Backbone of a small steering servo, closed by covers above and below; 200,000 a year. Datum: cable-end face, centre plane, upper seam; mm, heights upward.

- Outline 28.5 x 13.2, lower seam −13. Four 1.5 screws pass through, 1.8 in from the sides.
- Motor, from below: x 20.67, face −2.4, can 12 x 10 x 15, boss Ø4 x 0.6; pinion Ø2.62 up to −0.55.
- Potentiometer, from below: x 7.3, face −2.4, body 9.6 x 4.2, shaft Ø1.5. Board top −7.9.
- Pins: Ø1.5 at x 14.55 from −2.4; Ø1 at x 21.15 from 0.25.
- Wheels on them: Ø10.54 from −1.5, cupped Ø3.4 x 0.3; Ø10.94 from −0.45, hollowed Ø7 x 0.95 and Ø2.9 x 1.85; Ø10.9 from 2.05.
- Output gear: x 7.3, underside 4.9, bore Ø3.24 up to 7.15. Its lug (2.2 wide, 1.5 deep, radius 2.6–5.05) stops at ±90°, 71 N.
- Cable opening 5 x 2.8, centred at −14.1.

Parts enter from both ends, so I core the piece from both ends and leave a 1.1 mm deck between. It is moulded in PA6-GF30, stiff enough to keep the shafts in place.

The deck is sunk 1.3 mm below the seam. The motor's boss is 0.02 mm tight in it, which fixes the first mesh. Ribs hold motor and potentiometer with 0.06 mm for glue. A 0.8 mm hood covers the motor pinion and carries the short pin, whose axis is only 0.48 mm from the motor's. It is cut back so that the first wheel drops past. Both pins are pressed in by 0.01 mm; the long one stands on the partition beside the motor.

A 3.2 mm tower carries the output gear. Below the lug's path the stop wall runs into a sleeve round its foot with 0.8 mm fillets, so wall and tower brace each other. The wall's corners are the most loaded spot, to be tested at stall. Tapered tongues at both seams centre the covers.

CAD program (CadQuery, mm):

```python
"""Middle case. Origin: cable end, on the upper seam."""

import math
import cadquery as cq

MOTOR_CENTRES, SHORT_PIN_CENTRES, OUTPUT_CENTRES = 6.12, 6.6, 7.25  # from the long pin
WHEEL_1_TIP_R, WHEEL_3_TIP_R = 5.27, 5.45
OUTPUT_X = 7.3
LONG_PIN_X = OUTPUT_X + OUTPUT_CENTRES
SHORT_PIN_X = LONG_PIN_X + SHORT_PIN_CENTRES
MOTOR_X = LONG_PIN_X + MOTOR_CENTRES
CASE_L, CASE_W, CORNER_R = 28.5, 13.2, 0.6
WALL = 1.0
DRAFT = 0.6
BOTTOM_H = 6.2
MIDDLE_H = 13.0
TONGUE_INSET = 0.55
TONGUE_H = 0.6
TONGUE_ROOM = 0.1
LEAD_IN, SMALL_LEAD_IN, INSIDE_R = 0.3, 0.15, 0.3
SCREW_HEAD_H = 1.24
SCREW_INSET = 1.8
SCREW_CLEARANCE_D = 1.7
POST = 3.3  # side of a corner post, and of the recess for a screw head
POST_R = 1.5
RECESS_H = 0.75
BOTTOM_Z = round(SCREW_HEAD_H - RECESS_H, 2)  # the servo stands on its screw heads
LOWER_SEAM_Z = BOTTOM_Z + BOTTOM_H
DECK_Z = LOWER_SEAM_Z + MIDDLE_H  # upper seam; levels below are measured from it
EDGE_R = 0.2
SEAT_WALL = 0.8
MOTOR_LEVEL, DECK_T, WELL_DEPTH = -2.4, 1.1, 0.3  # the deck's underside, and the well in it for the first wheel
FLOOR_LEVEL = MOTOR_LEVEL + DECK_T
TOWER_D, TOWER_TOP = 3.2, 7.1  # its top is the lower journal and the thrust face of the output gear
CRADLE_X, CRADLE_L, CRADLE_R, CRADLE_PLAY = 3.6, 7.0, 0.8, 0.05  # it braces the tower, carries both end stops and guides the top cover on
HOOD_CEILING, HOOD_T = -0.45, 0.8  # over the motor pinion, it carries the short pin
RIB_T = 0.9
GLUE_GAP, POCKET_LEAD_IN = 0.06, 0.4  # round the motor and the potentiometer
MOTOR_PILOT_PRESS = 0.02  # the motor's front boss is tight in the deck, and sets the first mesh
MOTOR_RIB_H, MOTOR_RIB_PITCH = 7.0, 3.6
POT_RIB_PITCH, POT_RIB_SETBACK = 2.6, 0.6  # under the potentiometer the ribs stand back from the parts on the board
END_PLAY = 0.05
GAP = 0.15
GATE_RELIEF, HOOD_RELIEF_W = 0.4, 1.6  # a recess over each pinion takes the stub of its ring gate: its depth, and its width in the hood
LONG_PIN_D = 1.5
LONG_PIN_LEVEL = MOTOR_LEVEL
SHORT_PIN_D = 1.0
SHORT_PIN_LEVEL = 0.25
PIN_PRESS = 0.01
WHEEL_1_LEVEL = -1.5
WHEEL_1_T = 0.9
CUP_1_DEPTH = 0.3
WHEEL_2_LEVEL = WHEEL_1_LEVEL + WHEEL_1_T + GAP
WHEEL_2_T = 2.35
CUP_2_DEPTH = 1.85
WHEEL_3_LEVEL, WHEEL_3_T = WHEEL_2_LEVEL + WHEEL_2_T + GAP, 2.7
LONG_SEAT_TOP = WHEEL_1_LEVEL + CUP_1_DEPTH - END_PLAY
SHORT_SEAT_TOP = WHEEL_2_LEVEL + CUP_2_DEPTH - END_PLAY
OUTPUT_LEVEL = WHEEL_3_LEVEL + WHEEL_3_T + GAP
LUG_W, LUG_H, LUG_INNER_R = 2.2, 1.5, 2.6  # under the wheel
MOTOR_D = 12.0
MOTOR_FLATS = 10.0
MOTOR_BOSS_D = 4.0
POT_W, POT_H, POT_CORNER_R = 9.6, 4.2, 0.8
POT_SHAFT_D = 1.5
POT_SHAFT_ROOM = 0.2  # in the tower: the shaft is only turned, and bears no side load
BOARD_GAP = 1.3
POT_RIB_H = POT_H + BOARD_GAP
LEAD_Z = LOWER_SEAM_Z - 1.1
NOTCH_W, NOTCH_H = 5.0, 2.8  # through the end wall
CENTRE = (CASE_L / 2, 0)
CORNERS = [(x, side * CASE_W / 2) for x in (0, CASE_L) for side in (-1, 1)]
SCREWS = [(x, side * (CASE_W / 2 - SCREW_INSET)) for x in (SCREW_INSET, CASE_L - SCREW_INSET) for side in (-1, 1)]


def level(z, x=0.0):
    return cq.Workplane(origin=(x, 0, z))


def lean(height):
    """How far a drafted wall moves in over this height."""
    return height * math.tan(math.radians(DRAFT))


def loft(sections, x=0.0):
    """A ruled solid through pairs of level and outline."""
    outlines = [outline.moved(cq.Location((0, 0, z))) for z, outline in sections]
    return level(0, x).placeSketch(*outlines).loft(ruled=True)


def cone(x, z, bottom_r, top_r, height):
    """An upright cone that stands at this level."""
    return cq.Solid.makeCone(bottom_r, top_r, height, cq.Vector(x, 0, z))


def case_outline(inset=0.0):
    return (
        cq.Sketch()
        .push([CENTRE])
        .rect(CASE_L - 2 * inset, CASE_W - 2 * inset)
        .reset()
        .vertices()
        .fillet(max(CORNER_R - inset, EDGE_R))
        .reset()
    )


def tongues(seam, way):
    """The four tongues on one seam of the middle case, tapered outside so that they draw the cover home."""
    rim = loft([
        (seam + way * height, case_outline(TONGUE_INSET + inset))
        for height, inset in ((0, 0), (TONGUE_H / 2, 0), (TONGUE_H, SMALL_LEAD_IN))
    ])
    inside = level(seam).placeSketch(case_outline(WALL)).extrude(way * TONGUE_H)
    side = POST + TONGUE_ROOM
    posts = level(seam).pushPoints(CORNERS).rect(2 * side, 2 * side).extrude(way * TONGUE_H).edges("|Z").fillet(POST_R)
    return rim.cut(inside).cut(posts)


def room_outline(inset):
    """The inside of the case between its posts."""
    return (
        cq.Sketch()
        .push([CENTRE])
        .rect(CASE_L - 2 * (WALL + inset), CASE_W - 2 * (WALL + inset))
        .reset()
        .push(CORNERS)
        .rect(2 * (POST + inset), 2 * (POST + inset), mode="s")
        .reset()
        .vertices("not (>X or <X or >Y or <Y)")
        .fillet(POST_R + inset)
        .reset()
        .vertices(">X or <X or >Y or <Y")
        .fillet(1.5 * INSIDE_R)
        .reset()
    )


def room(mouth, depth):
    """The drafted inside of a case piece, between its four screw posts."""
    inside = loft([(mouth, room_outline(0)), (mouth + depth, room_outline(lean(abs(depth))))])
    return inside.faces(">Z" if depth > 0 else "<Z").edges().fillet(INSIDE_R)


def flatted_round(diameter, flats):
    return cq.Sketch().circle(diameter / 2).rect(2 * diameter, flats, mode="i").clean()


def pot_outline(grow=0.0):
    """Round toward the cable end, square on the side of the lugs."""
    half = POT_W / 2 + grow
    outline = (
        cq.Workplane()
        .moveTo(0, half)
        .threePointArc((-half, 0), (0, -half))
        .lineTo(half, -half)
        .lineTo(half, half)
        .close()
    )
    return cq.Sketch().face(outline.val()).vertices(">X").fillet(POT_CORNER_R).reset()


def rib(x, length, width, height):
    """A drafted rib under the deck."""
    draft = 2 * lean(height)
    return loft([
        (MOTOR_LEVEL, cq.Sketch().rect(length, width)),
        (MOTOR_LEVEL - height, cq.Sketch().rect(length - draft, width - draft)),
    ], x)


def relief_notch(seam_z):
    """The way through the end wall for the neck of the strain relief, in a piece whose origin is at seam_z."""
    return cq.Workplane("YZ", origin=(-WALL, 0, LEAD_Z - seam_z)).rect(NOTCH_W, NOTCH_H).extrude(3 * WALL)


def cradle():
    """On the deck round the tower: a sleeve, a cross wall, a cheek at each side wall and a rib behind. The stop lug sweeps round the sleeve, over cheeks and rib."""
    top, half_w = OUTPUT_LEVEL - GAP, CASE_W / 2 - WALL - CRADLE_PLAY
    stop_x = OUTPUT_X + LUG_W / 2
    middle_x = CRADLE_X + CRADLE_L / 2
    plan = (
        cq.Sketch()
        .push([(middle_x, 0)])
        .rect(CRADLE_L, 2 * (half_w - lean(FLOOR_LEVEL)))
        .reset()
        .push([(stop_x - GAP - CRADLE_L, 0)])
        .rect(2 * CRADLE_L, 2 * (half_w - WALL), mode="s")
        .reset()
        .push([(middle_x, 0)])
        .rect(CRADLE_L, WALL + 2 * END_PLAY)
        .reset()
        .push([(OUTPUT_X, 0)])
        .circle(LUG_INNER_R)
        .reset()
        .clean()
        .vertices(cq.selectors.BoxSelector((OUTPUT_X, -CASE_W, -1), (stop_x, CASE_W, 1)))
        .fillet(CRADLE_R)
        .reset()
    )
    lug_way = (
        level(top, stop_x - CASE_W / 2)
        .rect(CASE_W, CASE_W)
        .extrude(-LUG_H)
        .cut(level(top, OUTPUT_X).circle(LUG_INNER_R - GAP).extrude(-LUG_H))
    )
    frame = (
        level(FLOOR_LEVEL)
        .placeSketch(plan)
        .extrude(top - FLOOR_LEVEL, taper=DRAFT)
        .cut(lug_way)
        .edges("|X")
        .filter(lambda edge: abs(edge.Center().y) > half_w - GAP and edge.Center().z > 0)
        .chamfer(LEAD_IN)
    )
    # Its feet run into the side walls
    feet = (
        level(FLOOR_LEVEL, middle_x)
        .rarray(1, CASE_W - 2 * WALL, 1, 2)
        .rect(CRADLE_L - 2 * GAP, 2 * GAP)
        .extrude(TONGUE_H - FLOOR_LEVEL)
    )
    wheel_room = WHEEL_3_TIP_R + GAP
    return frame.union(feet).cut(
        cone(LONG_PIN_X, FLOOR_LEVEL, wheel_room, wheel_room + lean(top - FLOOR_LEVEL), top - FLOOR_LEVEL)
    )


pilot_r = (MOTOR_BOSS_D - MOTOR_PILOT_PRESS) / 2
well_level = FLOOR_LEVEL - WELL_DEPTH
partition_x = MOTOR_X - MOTOR_D / 2 - GLUE_GAP - RIB_T / 2
case = (
    level(-MIDDLE_H)
    .placeSketch(case_outline())
    .extrude(MIDDLE_H, taper=DRAFT)
    .cut(room(-MIDDLE_H, MIDDLE_H + MOTOR_LEVEL))
    .cut(room(0, FLOOR_LEVEL))
)
# Tongues that locate both covers
case = case.union(tongues(0, 1)).union(tongues(-MIDDLE_H, -1)).cut(relief_notch(DECK_Z))
# Screw passages, drafted from both ends
for mouth, way in ((0, -1), (-MIDDLE_H, 1)):
    for x, y in SCREWS:
        case = case.cut(
            cq.Solid.makeCone(
                SCREW_CLEARANCE_D / 2,
                SCREW_CLEARANCE_D / 2 - lean(MIDDLE_H / 2),
                MIDDLE_H / 2,
                cq.Vector(x, y, mouth),
                cq.Vector(0, 0, way),
            )
        )

# Motor pocket: a partition, four side ribs and an end rib
motor_ribs = (
    rib(partition_x, RIB_T + 2 * lean(MOTOR_RIB_H), CASE_W - WALL, MOTOR_RIB_H)
    .union(rib(MOTOR_X - MOTOR_RIB_PITCH / 2, RIB_T, CASE_W - WALL, MOTOR_RIB_H))
    .union(rib(MOTOR_X + MOTOR_RIB_PITCH / 2, RIB_T, CASE_W - WALL, MOTOR_RIB_H))
    .union(rib(CASE_L - 2 * WALL, 3 * WALL, RIB_T, MOTOR_RIB_H))
)
for sections in (
    ((0, 2 * GLUE_GAP), (MOTOR_RIB_H, 2 * GLUE_GAP + 2 * lean(MOTOR_RIB_H))),
    ((MOTOR_RIB_H - 2 * POCKET_LEAD_IN, 2 * GLUE_GAP), (MOTOR_RIB_H, 2 * POCKET_LEAD_IN)),
):
    motor_ribs = motor_ribs.cut(
        loft([(MOTOR_LEVEL - depth, flatted_round(MOTOR_D + grow, MOTOR_FLATS + grow)) for depth, grow in sections], MOTOR_X)
    )
case = case.union(motor_ribs)
# Potentiometer pocket: ribs that locate and key it, and on whose ends the board lies
pot_room = loft([
    (MOTOR_LEVEL - depth, pot_outline(grow))
    for depth, grow in (
        (0, GLUE_GAP),
        (POT_H - POCKET_LEAD_IN, GLUE_GAP + lean(POT_H)),
        (POT_H, POT_RIB_SETBACK - GLUE_GAP),
        (POT_RIB_H, POT_RIB_SETBACK),
    )
], OUTPUT_X)
pot_ribs = (
    rib(OUTPUT_X + RIB_T / 2, RIB_T, CASE_W - WALL, POT_RIB_H)
    .union(rib(OUTPUT_X + RIB_T / 2 + POT_RIB_PITCH, RIB_T, CASE_W - WALL, POT_RIB_H))
    .union(rib((partition_x + WALL / 2) / 2, partition_x - WALL / 2, RIB_T, POT_RIB_H))
    .cut(pot_room)
)
case = case.union(pot_ribs)

# Tower, round the potentiometer shaft
tower = (
    level(OUTPUT_LEVEL, OUTPUT_X)
    .circle(TOWER_D / 2)
    .extrude(TOWER_TOP - OUTPUT_LEVEL)
    .edges(">Z")
    .chamfer(SMALL_LEAD_IN)
    .union(cone(OUTPUT_X, FLOOR_LEVEL, TOWER_D / 2 + lean(OUTPUT_LEVEL - FLOOR_LEVEL), TOWER_D / 2, OUTPUT_LEVEL - FLOOR_LEVEL))
)
shaft_way_r = (POT_SHAFT_D + POT_SHAFT_ROOM) / 2
mouth_r = shaft_way_r + lean(TOWER_TOP - MOTOR_LEVEL)
case = (
    case.union(tower)
    .union(cradle())
    .cut(cone(OUTPUT_X, MOTOR_LEVEL, mouth_r, shaft_way_r, TOWER_TOP - MOTOR_LEVEL))
    .cut(cone(OUTPUT_X, MOTOR_LEVEL, mouth_r + LEAD_IN, shaft_way_r, LEAD_IN))
)
# Hood over the motor pinion, cut back with the well so that the first wheel drops past it
case = (
    case.union(level(FLOOR_LEVEL, MOTOR_X).circle(pilot_r + RIB_T).extrude(HOOD_CEILING + HOOD_T - FLOOR_LEVEL))
    .union(level(HOOD_CEILING, SHORT_PIN_X).circle(SHORT_PIN_D / 2 + SEAT_WALL).extrude(SHORT_SEAT_TOP - HOOD_CEILING))
    .cut(level(well_level, LONG_PIN_X).circle(WHEEL_1_TIP_R + GAP).extrude(SHORT_SEAT_TOP - well_level))
    .union(level(well_level, LONG_PIN_X).circle(LONG_PIN_D / 2 + SEAT_WALL).extrude(LONG_SEAT_TOP - well_level))
    .cut(level(MOTOR_LEVEL, MOTOR_X).circle(pilot_r).extrude(HOOD_CEILING - MOTOR_LEVEL))
    .cut(cone(MOTOR_X, MOTOR_LEVEL, pilot_r + LEAD_IN, pilot_r, SMALL_LEAD_IN))
    .cut(level(HOOD_CEILING, MOTOR_X).rect(HOOD_RELIEF_W, HOOD_RELIEF_W).extrude(GATE_RELIEF))
)
# Lower seats, into which the gear pins are pressed
for x, pin_d, mouth, floor in (
    (LONG_PIN_X, LONG_PIN_D, LONG_SEAT_TOP, LONG_PIN_LEVEL),
    (SHORT_PIN_X, SHORT_PIN_D, SHORT_SEAT_TOP, SHORT_PIN_LEVEL),
):
    seat_r = (pin_d - PIN_PRESS) / 2
    case = case.cut(level(floor, x).circle(seat_r).extrude(mouth - floor))
    case = case.cut(cone(x, mouth - SMALL_LEAD_IN, seat_r, seat_r + LEAD_IN, SMALL_LEAD_IN))

result = case
```
